The part holds a drive board behind a robot joint's motor, close enough for its two sensor chips to read magnet rings on the shafts. It has to keep the board centred and at its distance. We make 400 a year, four to a robot.

Zero is the back of the brake's flange, and z runs away from the motor. The flange is 80 mm across, with four 3.4 mm holes on a 74.6 circle at 0, 90, 180 and 270 degrees. The brake's body, 56 mm across and true to the axis, continues to z 7. The magnet rings, up to 39 mm across, end at z 10. The board is 56 mm across and 1.6 thick, with three 2.2 mm holes on a 50.6 circle at 75, 195 and 315 degrees. Its face must be 1.4 mm from the rings. Motor leads come through the flange at radius 30.8, at 135 degrees. Stay within 80 mm diameter.

The chips need the board true to the axis, so I turn both fits in one piece of aluminium tube. A 56.04 mm bore centres the foot on the brake's body, and a 56.1 mm recess, 1.2 deep, centres the board.

The board's seat is at z 11.4, which gives the 1.4 mm over the rings. The whole part is 12.6 long.

The foot is a flat ring, 2 mm thick, out to 80 mm for the four screws. Behind it the wall is only 61 mm across, and milling leaves three posts about 6.5 wide. Leads pass between them, and the board gets air. One gap faces the motor's leads, and a notch in the foot at 135 degrees lets them through.

Each post has a ledge 3.9 thick, tapped M2. Its inner end is 0.5 mm behind the brake. A 5 mm screw through the board goes 3.4 deep and so stays inside the ledge. The ledges' 46.4 mm bore clears the magnet rings by 3.7.

The model, in CadQuery:

```python
"""Large module cover. An open cage. Its foot is centred on the motor's axis, and a recess in its three posts centres the drive board with the encoder chips.
Here z runs toward the motor, and the foot's face on the brake's flange, the brief's zero, lies at z = -12.5. Angles count anticlockwise as seen from the motor."""

import math
import cadquery as cq

FIT = 0.02  # goes on the radius of the foot's bore
BREAK = 0.3  # broken edge
HOUSING_REAR, SHIELD, BRAKE_FLANGE = -8.5, 2, 2
STATOR, NECK, COVER, COVER_PILOT, POST = 34, 40, 30.5, 28, 3.9
TRACK = -22.5
REAR_CIRCLE, REAR_SCREWS, REAR_CLEAR = 37.3, 4, 3.4
LEAD_ANGLE = 135
BOARD = 28
BOARD_CIRCLE, BOARD_SCREW = 25.3, 2
BOARD_GAP, BOARD_RECESS, COVER_FOOT, COVER_BORE, COVER_WINDOW, COVER_POST = 1.4, 1.2, 2, 23.2, 8, 6.5

foot = HOUSING_REAR - SHIELD - BRAKE_FLANGE
seat = TRACK - BOARD_GAP
bore = COVER_PILOT + FIT
recess = BOARD + 0.05
wall = foot - COVER_FOOT - (seat - BOARD_RECESS)


def polar(radius, angle):
    return radius * math.cos(math.radians(angle)), radius * math.sin(math.radians(angle))


def cover_window(middle):
    """The arc along which the cover's wall is taken away between two of its three posts."""
    radius = COVER_BORE + COVER_WINDOW / 2 - 0.5
    half = 60 - math.degrees((COVER_POST + COVER_WINDOW) / 2 / radius)
    start, end = middle - half, middle + half
    inner, outer = radius - COVER_WINDOW / 2, radius + COVER_WINDOW / 2

    def tip(angle, way):
        x, y = polar(radius, angle)
        dx, dy = polar(COVER_WINDOW / 2, angle + way)
        return x + dx, y + dy

    return (
        cq.Workplane("XY", origin=(0, 0, foot - COVER_FOOT))
        .moveTo(*polar(inner, start))
        .threePointArc(polar(inner, middle), polar(inner, end))
        .threePointArc(tip(end, 90), polar(outer, end))
        .threePointArc(polar(outer, middle), polar(outer, start))
        .threePointArc(tip(start, -90), polar(inner, start))
        .close()
        .extrude(-wall - 1)
    )


# foot and wall
cover = (
    cq.Workplane("XY", origin=(0, 0, foot))
    .circle(NECK)
    .extrude(-COVER_FOOT)
    .edges("%CIRCLE")
    .chamfer(BREAK)
    .faces("<Z")
    .workplane(origin=(0, 0, 0))
    .circle(COVER)
    .extrude(wall)
)

# bore, and the board's recess
cover = (
    cover.faces(">Z")
    .workplane(origin=(0, 0, 0))
    .cboreHole(2 * COVER_BORE, 2 * bore, foot - seat - POST)
    .faces("<Z")
    .workplane(origin=(0, 0, 0))
    .hole(2 * recess, BOARD_RECESS)
)
cover = cover.faces("<Z").edges("%CIRCLE").chamfer(BREAK)
cover = cover.faces(">Z").edges(cq.selectors.RadiusNthSelector(0)).chamfer(BREAK)

for middle in range(LEAD_ANGLE, LEAD_ANGLE + 360, 120):
    cover = cover.cut(cover_window(middle))

# In the cover's foot, for the motor's leads
notch = (
    cq.Workplane("XY", origin=(0, 0, foot))
    .moveTo(*polar(STATOR - 3.2, LEAD_ANGLE))
    .circle(COVER_WINDOW / 2)
    .extrude(-COVER_FOOT)
)
cover = cover.cut(notch)

# screw holes in the foot and in the posts
cover = (
    cover.faces(">Z")
    .workplane(origin=(0, 0, 0))
    .polarArray(REAR_CIRCLE, 0, 360, REAR_SCREWS)
    .hole(REAR_CLEAR)
    .faces(">Z")
    .workplane(origin=(0, 0, 0))
    .polarArray(BOARD_CIRCLE, LEAD_ANGLE + 60, 360, 3)
    .hole(BOARD_SCREW)
)

result = cover
```
